A geared motor drives a needle up and down through a round rack. This part sits on the motor's shaft and also carries a code disc that shows the needle's position.

From the gearbox face, along the shaft:

- Shaft: 8 mm, 20 mm long, with a flat 3.5 mm from the axis from 5 mm to the end.
- Rack: stainless, 7.96 mm across, module 0.8, 20 degrees. Its axis crosses at 16.3 mm, 11.2 mm to the side; its pitch line is 3.2 mm from its axis, towards the shaft.
- Housing: bore of 19 mm round the part, from 3 to 24 mm. Motor and part go in together from behind.
- Code disc: 1 mm thick, back face at 30 mm; hole 5.6 mm with a flat 2.25 mm from the centre; held by an M3 screw.
- Stroke 50 mm, within one turn of the disc.
- Force: 50 N, 100 N at most.
- 300 a year.

The distances leave 11.2 - 3.2 = 8 mm for the pitch radius, so at module 0.8 the pinion has 20 teeth. One turn moves the rack 50.3 mm, and the whole stroke fits in a single turn of the disc.

The teeth are 11 mm wide, far more than the rack's narrow flank, so alignment along the shaft isn't critical. At the pitch line the contact is 4.7 mm wide; 100 N then bends a tooth with about 100/(4.7 × 0.8 × 0.32) = 83 MPa. Free-cutting brass carries that, and runs well against stainless steel.

Over the teeth it measures 17.6 mm and so enters the housing. The 13.6 mm hub behind them is smaller than the tooth roots, which lets the hob run out. Its M3 set screw bears on the shaft's flat.

An 8 mm nose reaches out to the disc. There a 5.5 mm spigot with a flat sets the disc's angle, and an M3 thread takes its screw. The 8.02 mm bore stops short of that thread.

The model, in CadQuery:

```python
"""Needle pinion. z = 0 is the hub's end, 4 mm from the gearbox face; z runs along the shaft, towards the code disc."""

import math
import cadquery as cq

PITCH = {2.5: 0.45, 3: 0.5, 4: 0.7, 5: 0.8, 6: 1, 8: 1.25, 12: 1}  # M12 is fine


def polar(r, angle, centre=(0, 0)):
    return centre[0] + r * math.cos(math.radians(angle)), centre[1] + r * math.sin(math.radians(angle))


CODE_SPIGOT = (5.5, 2.2)
SPIGOT_H = 0.8
MODULE = 0.8
BACKLASH = 0.06
PINION_TEETH = 20
PINION_L = 26


def disc(d, z0, z1):
    return cq.Workplane("XY", origin=(0, 0, z0)).circle(d / 2).extrude(z1 - z0)


def blind_thread(z, d, depth):
    """Tapped to depth, drilled three pitches further."""
    r, drill = d / 2, core(d) / 2
    end = z - depth - 3 * PITCH[d]
    return (
        cq.Workplane("XZ")
        .polyline([
            (0, z), (r, z), (r, z - depth), (drill, z - depth),
            (drill, end), (0, end - 0.6 * drill),
        ])
        .close()
        .revolve(360, (0, 0), (0, 1))
    )


def core(d):
    return round(d - PITCH[d] + 0.04, 1)


def gear_outline(teeth):
    """Involute teeth of 20 degrees; the first is centred on +x."""
    pitch = MODULE * teeth / 2
    base, root, tip = pitch * math.cos(math.radians(20)), pitch - 1.25 * MODULE, pitch + MODULE
    involute = lambda r: math.degrees(math.tan(a := math.acos(min(base / r, 1))) - a)
    half = lambda r: 90 / teeth - math.degrees(BACKLASH / 2 / pitch) + involute(pitch) - involute(r)
    flank = [root] * (root < base) + [max(base, root) + (tip - max(base, root)) * k / 3 for k in range(4)]
    tooth = [(r, -half(r)) for r in flank] + [(r, half(r)) for r in flank[::-1]]
    return [polar(r, 360 * k / teeth + a) for k in range(teeth) for r, a in tooth]


PINION_HUB, PINION_FACE, PINION_NOSE, PINION_BORE, PINION_THREAD = (13.6, 7), 10, 8, (8.02, 16.5), (3, 6)

gear = (
    cq.Workplane("XY", origin=(0, 0, PINION_HUB[1]))
    .polyline(gear_outline(PINION_TEETH))
    .close()
    .extrude(PINION_FACE + 1)
)
set_screw_hole = cq.Workplane("XZ", origin=(0, 0, 3.5)).circle(3 / 2).extrude(-(PINION_HUB[0] / 2 + 1))
spigot = disc(CODE_SPIGOT[0], PINION_L, PINION_L + SPIGOT_H).cut(
    cq.Workplane("XY", origin=(0, CODE_SPIGOT[1], PINION_L))
    .box(10, 5 - CODE_SPIGOT[1], SPIGOT_H, centered=(True, False, False))
)

pinion = (
    disc(PINION_HUB[0], 0, PINION_HUB[1])
    .union(gear)
    .union(disc(PINION_NOSE, PINION_HUB[1], PINION_L))
    .cut(disc(PINION_BORE[0], 0, PINION_BORE[1]))
    .faces("<Z")
    .edges(cq.selectors.RadiusNthSelector(0))
    .chamfer(0.3)
    .cut(set_screw_hole)
    .union(spigot)
    .cut(blind_thread(PINION_L + SPIGOT_H, *PINION_THREAD))
)

result = pinion
```
